The forearm's push reaches the force-measuring bar of a training exoskeleton through this cuff near the wrist. The bar is 12.7 mm square, its outer face runs 54 mm out from the forearm's axis, and M4 threads cross it 5 and 20 mm from its end; no more than 25 mm of it may be covered, or the reading suffers, and skin must stay 4 mm off its inner face. Forearms measure about 225 mm round there and 250 at most, held by a 20 x 2 mm strap; the wearer can push 98 N front to back at the forearm's axis, and a year's need is 300, for classroom use.

Shell and fork are one print, so the only joint in the push's path is at the bar itself. The bar's inner face is 41.3 mm from the axis; an inner radius of 37 mm keeps skin 4.3 mm off it and suits a 225 mm forearm. The shell is 5 mm thick, 30 wide and spans 175°. With the whole push at its end, 98 N × 36 mm / 125 mm³ gives 28 MPa.

The fork covers 25 mm of the bar between 4.9 mm prongs with 4.5 mm holes. From it a ramp falls 13 mm to the far edge.

PETG is printed standing on that edge, fork up: the layers follow the arc and the ramp needs no support. The price is a fork loaded across its layers, with a twist of 98 × 47.6 mm = 4.7 N m, which a sample must prove.

The part in FreeCAD (millimetres):

```python
"""Wrist cuff. Origin on the arm's axis, in the middle of the cuff's width."""

import math
import FreeCAD as App
import Part
from FreeCAD import Vector

PLAY = 0.2  # push fit, across the joint
RELIEF = 0.4  # keeps a face clear where screws or another face do the locating
LEAD_IN = 0.5
EDGE = 0.4  # chamfer on the long edges that face the arm
CLEAR = {4: 4.5, 5: 5.5}  # clearance holes for M4 and M5
CELL_W = 12.7
CELL_HOLES = (5, 20)  # from each end; M5 toward the elbow, M4 toward the wrist
FORK_WALL = 5
LINK_W, LINK_T = CELL_W + 2 * FORK_WALL, CELL_W
FORK_L = 25  # length of the measuring bar that the fork covers
CUFF_W, CUFF_WALL, CUFF_CORNER = 30, 5, 2
WRIST_R, WRIST_ARC = 37, 175
TAB_T = 4.5
TABS_W = LINK_W + PLAY + 2 * TAB_T
WRIST_CROWN = 12  # the wrist shell's crown, under the outer face of its fork
RAMP_DROP, RAMP_BLEND = 13, 6
WRIST_TOP = WRIST_R + CUFF_WALL + WRIST_CROWN
STRAP_W = 20
SLOT_L, SLOT_W = STRAP_W + 2, 3
BAR_R, BAR_REACH = CUFF_WALL / 2 + 0.1, 4.5  # the strap's bar at each end of the shell: its round edge, and from that edge's centre to the shell's end


def polar(radius, angle):
    """A point of a cuff's section, at an angle from its crown."""
    return Vector(0, radius * math.sin(math.radians(angle)), radius * math.cos(math.radians(angle)))


def inside_end(radius, arc, length):
    """The angle of a point on that radius, a length short of a shell's end."""
    return arc / 2 - math.degrees(length / radius)


def arc_edge(centre, radius, start, end):
    """The shorter arc between two points of a circle."""
    middle = start + end - centre * 2
    middle.normalize()
    return Part.Arc(start, centre + middle * radius, end).toShape()


def section_side(radius, arc, side):
    """One side of the section, from the top of the crown to the inner face; side is 1 or -1."""
    outer = radius + CUFF_WALL
    end = side * arc / 2

    # blend between the crown and the shell
    blend_r = outer + RAMP_BLEND
    blend_angle = side * math.degrees(math.asin((LINK_W / 2 + RAMP_BLEND) / blend_r))
    blend = polar(blend_r, blend_angle)
    top = Vector(0, side * LINK_W / 2, WRIST_TOP)
    blend_top = Vector(0, side * LINK_W / 2, blend.z)
    blend_end = polar(outer, blend_angle)

    # rounded corners at the shell's end
    out_r, in_r = outer - CUFF_CORNER, radius + CUFF_CORNER
    out_angle = end - side * math.degrees(math.asin(CUFF_CORNER / out_r))
    in_angle = end - side * math.degrees(math.asin(CUFF_CORNER / in_r))
    out_start = polar(outer, out_angle)
    out_end = polar(math.sqrt(out_r**2 - CUFF_CORNER**2), end)
    in_start = polar(math.sqrt(in_r**2 - CUFF_CORNER**2), end)
    in_end = polar(radius, in_angle)

    edges = [
        Part.LineSegment(top, blend_top).toShape(),
        arc_edge(blend, RAMP_BLEND, blend_top, blend_end),
        arc_edge(Vector(), outer, blend_end, out_start),
        arc_edge(polar(out_r, out_angle), CUFF_CORNER, out_start, out_end),
        Part.LineSegment(out_end, in_start).toShape(),
        arc_edge(polar(in_r, in_angle), CUFF_CORNER, in_start, in_end),
    ]
    return edges, top, in_end


def cuff_section(radius, arc):
    right, right_top, right_end = section_side(radius, arc, 1)
    left, left_top, left_end = section_side(radius, arc, -1)
    inner = arc_edge(Vector(), radius, right_end, left_end)
    crown = Part.LineSegment(left_top, right_top).toShape()
    return Part.Face(Part.Wire(right + [inner] + left[::-1] + [crown]))


def strap_slots(radius, arc):
    middle = radius + CUFF_WALL / 2
    angle = inside_end(middle, arc, BAR_REACH)
    x, length = -SLOT_L / 2, BAR_R + SLOT_W
    outline = Part.makePolygon([
        Vector(x, BAR_R, 0),
        Vector(x, CUFF_WALL, 0),
        Vector(x, CUFF_WALL, length),
        Vector(x, -CUFF_WALL, length),
        Vector(x, -CUFF_WALL, 0),
        Vector(x, -BAR_R, 0),
    ])
    bar = Part.Arc(Vector(x, -BAR_R, 0), Vector(x, 0, BAR_R), Vector(x, BAR_R, 0)).toShape()
    profile = Part.Face(Part.Wire(outline.Edges + [bar]))
    slots = []
    for side in (1, -1):
        slot = profile.extrude(Vector(SLOT_L, 0, 0))
        slot.rotate(Vector(), Vector(1, 0, 0), side * (90 - angle))
        slot.translate(polar(middle, side * angle))
        slots.append(slot)
    return slots


def fork_slot(width, length):
    """The gap of a fork whose mouth lies at x = 0 and opens toward +x, with a lead-in."""
    half = width / 2
    side = [(0, half + LEAD_IN), (-LEAD_IN, half), (-length, half)]
    points = [Vector(x, y, 0) for x, y in side + [(x, -y) for x, y in side[::-1]]]
    return Part.Face(Part.makePolygon(points + points[:1])).extrude(Vector(0, 0, LINK_T))


def cross_holes(places, d):
    """Holes across a link, at (x, z)."""
    length = TABS_W + 1
    return [Part.makeCylinder(d / 2, length, Vector(x, -length / 2, z), Vector(0, 1, 0)) for x, z in places]


near, reach, underside = -CUFF_W / 2, FORK_L + RELIEF, WRIST_TOP - LINK_T

cuff = cuff_section(WRIST_R, WRIST_ARC).extrude(Vector(CUFF_W, 0, 0))
cuff.translate(Vector(near, 0, 0))
arm_edges = [e for e in cuff.Edges if isinstance(e.Curve, Part.Circle) and abs(e.Curve.Radius - WRIST_R) < PLAY]
cuff = cuff.makeChamfer(EDGE, arm_edges)

# the ramp from the fork down to the shell
ramp = Part.Face(Part.makePolygon([
    Vector(near, -LINK_W, WRIST_TOP),
    Vector(-near, -LINK_W, WRIST_TOP - RAMP_DROP),
    Vector(-near, -LINK_W, WRIST_TOP),
    Vector(near, -LINK_W, WRIST_TOP),
])).extrude(Vector(0, 2 * LINK_W, 0))
cuff = cuff.cut(ramp)

# the fork
fork = Part.makeBox(reach, LINK_W, LINK_T, Vector(near - reach, -LINK_W / 2, underside))
gap = fork_slot(CELL_W + PLAY, reach)
gap.rotate(Vector(), Vector(0, 0, 1), 180)
gap.translate(Vector(near - reach, 0, underside))
cuff = cuff.fuse(fork.cut(gap).Solids).removeSplitter()
fork_edges = [e for e in cuff.Edges if abs(e.CenterOfMass.z - underside) < PLAY and e.CenterOfMass.x < near - 1]
cuff = cuff.makeChamfer(EDGE, fork_edges)

cuff = cuff.cut(strap_slots(WRIST_R, WRIST_ARC))
cuff = cuff.cut(cross_holes([(near - RELIEF - x, WRIST_TOP - LINK_T / 2) for x in CELL_HOLES], CLEAR[4]))

result = cuff.removeSplitter()
Part.show(result)
```
